The middle busbar of a 600 A panelboard carries current from a cable lug to seven breaker connectors. Take y along the bar from the outer lug bolt. The lug has two 14.3 mm holes, at y = 0 and 44.45, and between them, at 22.2, an M8 countersunk screw ties the bar to its base. The lug's contact face lies 14 mm higher than the connectors'; the step may lie between y = 65 and 100. Connectors sit every 75 mm from y = 148 to 598. Each is clamped by an M6 screw into the bar and kept from turning by two 3 x 10 mm spring pins, 8 mm to either side and half their length in the bar. M6 screws at y = 123, 273, 423 and 573 hold the bar in a bed 40.6 mm wide. It works indoors at 40 °C without a fan; 4,000 are needed a year.

Copper of 40 x 10 mm fills the bed with 0.3 mm of play a side. It carries 600 / 400 = 1.5 A/mm². At the first connector, the screw and pin holes leave 310 mm², or 1.9 A/mm².

The 14 mm step is bent cold in flat bar, with an inside radius of 15 mm, one and a half thicknesses. This keeps the conductor in one piece, without a joint between lug and connectors.

Ten millimetres of thickness has room for ten turns of M6 thread straight in the copper, so the connector screws need no nuts underneath. The pin holes are blind, 5 mm deep, and stop the pins at half their length. The bed screws pass through 7 mm holes.

All holes are drilled in a jig after bending, which keeps the connector pitch free of bending error. The whole bar is then tin plated to keep its contact faces sound.

The part in OpenSCAD (millimetres):

```openscad
// Phase bar B. The outer lug bolt is at y = -300 here, so the brief's y is this y + 300. z = 0 is the underside at the connectors.

$fn = 96;
eps = 0.01;

M6 = 6;
M8_CLEAR = 9;
JIG_DRILL_POINT = 118;
POLE = 25;
ROWS = 21;
STACK_Y = 73;
ROW_Y = [for (i = [0 : ROWS - 1]) STACK_Y + POLE * (floor(ROWS / 2) - i)];  // phases A, B, C in turn from the top
MODULE_Y = [for (i = [1 : 3 : ROWS - 1]) ROW_Y[i]];
BAR_W = 40;
BAR_T = 10;
BAR_END_Y = 318;
BRACE_Y = [for (i = [2 : 6 : ROWS - 1]) ROW_Y[i]];  // the bed screws, 150 mm apart
BRACE_HOLE = 7;
JOGGLE_Y = [-209, -227];
JOGGLE = 14;
JOGGLE_R = 15;  // inside radius of both bends
NEMA_PITCH = 44.45;  // NEMA two-hole pad
NEMA_HOLE = 14.3;
NEMA_END = 16;
LUG_Y = -300;
ANCHOR_DY = NEMA_PITCH / 2;
ANCHOR_SINK = 18.6;
DOWEL_D = 3;
DOWEL_L = 10;
DOWEL_PITCH = 16;

DOWELS = [for (y = MODULE_Y, x = [-DOWEL_PITCH / 2, DOWEL_PITCH / 2]) [x, y]];

function arc(centre, r, a0, a1, steps = 24) =
    [for (i = [0 : steps]) let (a = a0 + (a1 - a0) * i / steps) centre + r * [cos(a), sin(a)]];

// Section of the joggled bar, drawn in y and z.
module bar_fold() {
    bend = atan2(JOGGLE, JOGGLE_Y[0] - JOGGLE_Y[1]);
    middle_r = JOGGLE_R + BAR_T / 2;
    setback = middle_r * tan(bend / 2);
    low = [JOGGLE_Y[0] + setback, BAR_T + JOGGLE_R];
    high = [JOGGLE_Y[1] - setback, JOGGLE - JOGGLE_R];
    polygon(concat(
        [[BAR_END_Y, BAR_T]],
        arc(low, JOGGLE_R, -90, -90 - bend),
        arc(high, JOGGLE_R + BAR_T, 90 - bend, 90),
        [[LUG_Y - NEMA_END, JOGGLE + BAR_T], [LUG_Y - NEMA_END, JOGGLE]],
        arc(high, JOGGLE_R, 90, 90 - bend),
        arc(low, JOGGLE_R + BAR_T, -90 - bend, -90),
        [[BAR_END_Y, 0]]
    ));
}

// Round holes at points, through the sheet between two heights.
module holes(points, d, z0, z1) {
    for (p = points)
        translate([p[0], p[1], z0 - eps])
            cylinder(d = d, h = z1 - z0 + 2 * eps);
}

// Drilled holes, each with its point, from height z downward.
module blind_holes(points, d, depth, z) {
    point_h = d / 2 / tan(JIG_DRILL_POINT / 2);
    for (p = points)
        translate([p[0], p[1], z])
            rotate_extrude()
                polygon([[0, -depth - point_h], [0.1, -depth - point_h],
                         [d / 2, -depth], [d / 2, eps], [0, eps]]);
}

// Through hole with a 90 degree countersink, from the origin downward.
module countersunk_hole(d, sink_d, depth) {
    sink_h = (sink_d - d) / 2;
    translate([0, 0, -depth - eps])
        cylinder(d = d, h = depth + 2 * eps);
    translate([0, 0, -sink_h])
        cylinder(r1 = d / 2, r2 = sink_d / 2 + eps, h = sink_h + eps);
}

module phase_bar() {
    difference() {
        rotate([90, 0, 90])
            linear_extrude(height = BAR_W, center = true)
                bar_fold();
        holes([[0, LUG_Y], [0, LUG_Y + NEMA_PITCH]], NEMA_HOLE, JOGGLE, JOGGLE + BAR_T);  // NEMA two-hole pad
        translate([0, LUG_Y + ANCHOR_DY, JOGGLE + BAR_T])
            countersunk_hole(M8_CLEAR, ANCHOR_SINK, BAR_T);
        holes([for (y = BRACE_Y) [0, y]], BRACE_HOLE, 0, BAR_T);
        holes([for (y = MODULE_Y) [0, y]], M6, 0, BAR_T);
    }
}

difference() {
    phase_bar();
    blind_holes(DOWELS, DOWEL_D, DOWEL_L / 2, BAR_T);
}
```
